This piston turns 5 bar into 100 N of thrust in a gripper's cylinder. Datum: the end face of its rod, at full advance.

- Bore: 16 H7, aluminium, with its floor 3.8 ahead of the datum. A rod cover, 11.03 across, stands 0.7 proud of that floor and is the stop.
- A urethane washer, 11 x 7 x 0.8, goes between piston and cover.
- Rod: 5.97, with an M3 thread in its end. An M3 bolt from the rear clamps the piston to it. The rod is guided elsewhere, so the piston must not rub.
- A ring magnet, 12 x 9 x 1.5, rides on the rear for switches outside the bore. A holder clamped by the same bolt covers it.
- No leakage past the bore or along the bolt.
- 11 mm stroke, 5 million cycles; 1,000 a year.

A magnetic steel would draw field away from the switches, so I use stainless 303. It also turns cleanly, and lands, seal grooves and pilot are cut in one chucking.

The outside is 15.75, which leaves 0.125 all round, so only the seal touches. A 13 x 1.5 O-ring sits in a 13.5 groove: the room is 1.25, a squeeze of 17%.

The front has a recess of 11.4 x 1.1 for the 0.8 washer. The remaining 0.3 lets the rim pass round the proud rod cover and stop 0.4 short of the bore's floor.

A 6 mm pilot centres the rod. A groove in it takes a second O-ring, which shuts the path to the bolt. The web under the bolt is 0.8 thick. On the closing stroke it passes up to 100 N to the rod's end, only 100 / (π x 6 x 0.8) = 7 MPa in shear.

An 8.8 hub at the rear centres the magnet with 0.2 of play.

The part in build123d (millimetres):

```python
"""Piston. Its rod side is on z = 0 and z points to the rear, so the datum, the rod's end face, is at z = 3.4; the magnet sits on its hub."""

import math
from collections import namedtuple
from build123d import *

BREAK = 0.2  # chamfer on small pieces
ROD_BORE = 6
BOLT_HOLE = 3.4
PISTON_D, PISTON_LAND, PISTON_HEAD = 15.75, 0.7, 3.2  # the rod's guides keep it clear of the bore
PISTON_RECESS, PILOT_DEPTH, PILOT_RING_AT, PISTON_WEB = 1.1, 3.4, 1.6, 0.8  # a ring in the pilot shuts the way past the bolt
MAGNET_BORE = 9
MAGNET_PLAY = 0.2
DAMPER_SEAT = 11.4
Ring = namedtuple("Ring", "bore cord groove width")  # an O-ring, and the diameter and width of its groove
PISTON_RING = Ring(13, 1.5, 13.5, 1.9)
ROD_RING = Ring(6, 1, 7.65, 1.3)
PISTON_L = PILOT_DEPTH + PISTON_WEB
HUB_D = MAGNET_BORE - MAGNET_PLAY


def outline(corners, plane=Plane.XY):
    """A sketch through corners (x, y) or (x, y, radius)."""
    with BuildSketch(plane) as sketch:
        with BuildLine():
            ring = [Vector(*c[:2]) for c in corners]
            ends = []
            for k, corner in enumerate(corners):
                radius = corner[2] if len(corner) > 2 else 0
                back, on = (ring[k - 1] - ring[k]).normalized(), (ring[(k + 1) % len(ring)] - ring[k]).normalized()
                cut = radius / math.tan(math.radians(back.get_angle(on)) / 2) if radius else 0
                ends.append((ring[k] + back * cut, ring[k] + on * cut))
                if radius:
                    TangentArc(*ends[k], tangent=-back)
            for (_, start), (end, _) in zip(ends, ends[1:] + ends[:1]):
                if (end - start).length > 1e-6:
                    Line(start, end)
        make_face()
    return sketch.sketch


def groove(ring, at, r):
    """Four corners (r, z) of an O-ring's groove in a face of radius r."""
    return [(r, at), (ring.groove / 2, at), (ring.groove / 2, at + ring.width), (r, at + ring.width)]


r, hub, pilot = PISTON_D / 2, HUB_D / 2, ROD_BORE / 2
with BuildPart() as piston:
    revolve(outline([
        (DAMPER_SEAT / 2, 0), (r - BREAK, 0), (r, BREAK), *groove(PISTON_RING, PISTON_LAND, r),
        (r, PISTON_HEAD), (hub, PISTON_HEAD), (hub, PISTON_L - BREAK), (hub - BREAK, PISTON_L), (BOLT_HOLE / 2, PISTON_L),
        (BOLT_HOLE / 2, PILOT_DEPTH), (pilot, PILOT_DEPTH), *reversed(groove(ROD_RING, PILOT_RING_AT, pilot)),
        (pilot, PISTON_RECESS + BREAK), (pilot + BREAK, PISTON_RECESS), (DAMPER_SEAT / 2, PISTON_RECESS)], Plane.XZ), Axis.Z)

result = piston.part
```
